Water must never reach the suction fan of our cleaning robot. This duct leads air from a float valve to the port in the waste tank's wall.

Datum: the tank's inner wall, y into the tank, z up from the port's axis. The port is 32 mm wide, centred at x 6. The tank is polypropylene, and the joint must be permanent and tight. A strainer hangs below the duct at x 0, y 70. Its socket has a 52 mm bore, is 8 mm deep, and has a snap bead 0.4 mm high, 3 to 4 mm below its mouth. In it a 34 mm ball floats up and must shut off a 32 mm opening.

The full level is z −46; splashes rise higher, so the valve should sit as high as it can. The tank's lid has ribs and a baffle at x −29 and 30, and its underside is at z 36. A lip round the lid's edge, just inside the tank's wall, hangs to z 28, and the suction draws the lid down by another 1.3 mm as its gasket gives. Suction reaches 0.1 bar. 2,000 a year.

Height decides the shape. The duct starts tall at the port, from z −20 to 26, and its floor then climbs within 32 mm to z 6, where the ball's seat lies, 52 mm above the full level. Beyond the ramp the passage is about 16 × 48 mm, close to the area of the 32 mm opening.

PP is chosen because it welds to the tank, and the open end is a flat face for that weld. The body is 52 mm wide, which fits between rib and baffle and matches the strainer's socket. A round skirt below the seat has a groove for the bead and a bevel to start it.

It is injection moulded between two halves that part along the middle, round two straight cores: one through the open end, one up through the skirt. The walls are 2 mm at the open end, and the core's draft thickens them to nearly 3 mm at the round end; the skirt is 1.6 mm. With the float shut, 10 kPa on the 48 mm wide roof gives 0.01 × 48² / 8 = 2.9 N mm per mm, or about 4 MPa.

The model, in CadQuery:

```python
"""Air intake."""

import math
import cadquery as cq

HOSE_BORE = 32
INTAKE_LEG = 70
INTAKE_D = 52
INTAKE_SILL, FLOAT_SEAT, INTAKE_ROOF, INTAKE_RAMP = -20, 6, 26, 32  # three heights from the port's axis, and where its floor has risen to the float's seat


def outline(plane, corners):
    """A closed wire through corners (u, v) or (u, v, radius); the first corner is sharp."""
    spots = [cq.Vector(c[0], c[1]) for c in corners]
    wire = plane.moveTo(spots[0].x, spots[0].y)
    for k in range(1, len(corners)):
        here = spots[k]
        if len(corners[k]) == 2:
            wire = wire.lineTo(here.x, here.y)
            continue
        radius = corners[k][2]
        back, on = (spots[k - 1] - here).normalized(), (spots[(k + 1) % len(spots)] - here).normalized()
        half = back.getAngle(on) / 2
        start = here + back * (radius / math.tan(half))
        middle = here + (back + on).normalized() * (radius / math.sin(half) - radius)
        end = here + on * (radius / math.tan(half))
        wire = wire.lineTo(start.x, start.y).threePointArc((middle.x, middle.y), (end.x, end.y))
    return wire.close()


def rod(z, d, length, draft):
    """A round hole's tool, up from z on the skirt's axis; it narrows toward its far end."""
    tip = d / 2 - length * math.tan(math.radians(draft))
    return cq.Workplane(obj=cq.Solid.makeCone(d / 2, tip, length, cq.Vector(0, INTAKE_LEG, z), cq.Vector(0, 0, 1)))


SKIRT, SOCKET, BEAD = 8.5, 8, [(INTAKE_D / 2 + u, z) for u, z in ((0.1, -1.5), (-0.35, -3), (-0.4, -4), (0.15, -4.6))]  # the strainer snaps onto the intake's skirt


def air_intake_forms():
    """A flat duct from its mouth on y = 0 along Y. It rises from the port, so that the float's seat lies high above the water."""
    r, wall, hem = INTAKE_D / 2, 2, FLOAT_SEAT - SKIRT
    end, far, knee = INTAKE_LEG + r, INTAKE_LEG + r + 1, INTAKE_RAMP - (FLOAT_SEAT - INTAKE_SILL)

    def side(x, inset, draft=0):
        sill, floor, roof, back, slope = INTAKE_SILL + inset, FLOAT_SEAT + inset, INTAKE_ROOF - inset, 0.4 * inset, math.tan(math.radians(draft))
        return outline(
            cq.Workplane("YZ", origin=(x, 0, 0)),
            [(0, sill), (knee - back, sill + slope * knee, 5 - inset), (INTAKE_RAMP - back, floor, 3 + inset), (far, floor + slope * (far - INTAKE_RAMP)), (far, roof - slope * far), (0, roof)],
        )

    plan = (
        cq.Workplane("XY", origin=(0, 0, INTAKE_SILL))
        .moveTo(r, 0)
        .lineTo(r, INTAKE_LEG)
        .threePointArc((0, end), (-r, INTAKE_LEG))
        .lineTo(-r, 0)
        .close()
        .extrude(INTAKE_ROOF - INTAKE_SILL)
    )
    duct = cq.Solid.makeLoft([side(x, inset).val() for x, inset in ((-r, 0.3), (0, 0), (r, 0.3))], True)
    outer = (
        cq.Workplane(obj=duct)
        .intersect(plan)
        .edges()
        .filter(lambda e: e.BoundingBox().zmin > INTAKE_ROOF - 1 and e.Center().y > 1 and abs(e.Center().x) > 1)
        .fillet(3)
    )
    outer = outer.union(cq.Workplane("XY", origin=(0, INTAKE_LEG, hem)).circle(r).extrude(SKIRT + 1))
    groove = [(u - 0.05, z + SOCKET + hem) for u, z in BEAD]
    lead_in = [(r - 0.6, hem), (r + 0.3, hem), (r + 0.3, hem + 3)]
    for corners in (groove, lead_in):
        outer = outer.cut(
            cq.Workplane("XZ", origin=(0, INTAKE_LEG, 0)).polyline(corners).close().revolve(360, (0, 0), (0, 1))
        )

    inner_plan = outline(
        cq.Workplane("XY", origin=(0, 0, INTAKE_SILL)),
        [(r - wall, 0), (r - wall - 1, end - wall - 0.5, r - wall - 1), (-(r - wall - 1), end - wall - 0.5, r - wall - 1), (-(r - wall), 0)],
    ).extrude(INTAKE_ROOF - INTAKE_SILL)
    along = side(-r, wall, 0.6).extrude(INTAKE_D).intersect(inner_plan)

    down = rod(hem, INTAKE_D - 3.2, SKIRT, draft=1).union(rod(FLOAT_SEAT, HOSE_BORE, 2 * wall, draft=0.5))
    return outer, along, down


outer, along, down = air_intake_forms()

result = outer.cut(along).cut(down)
```
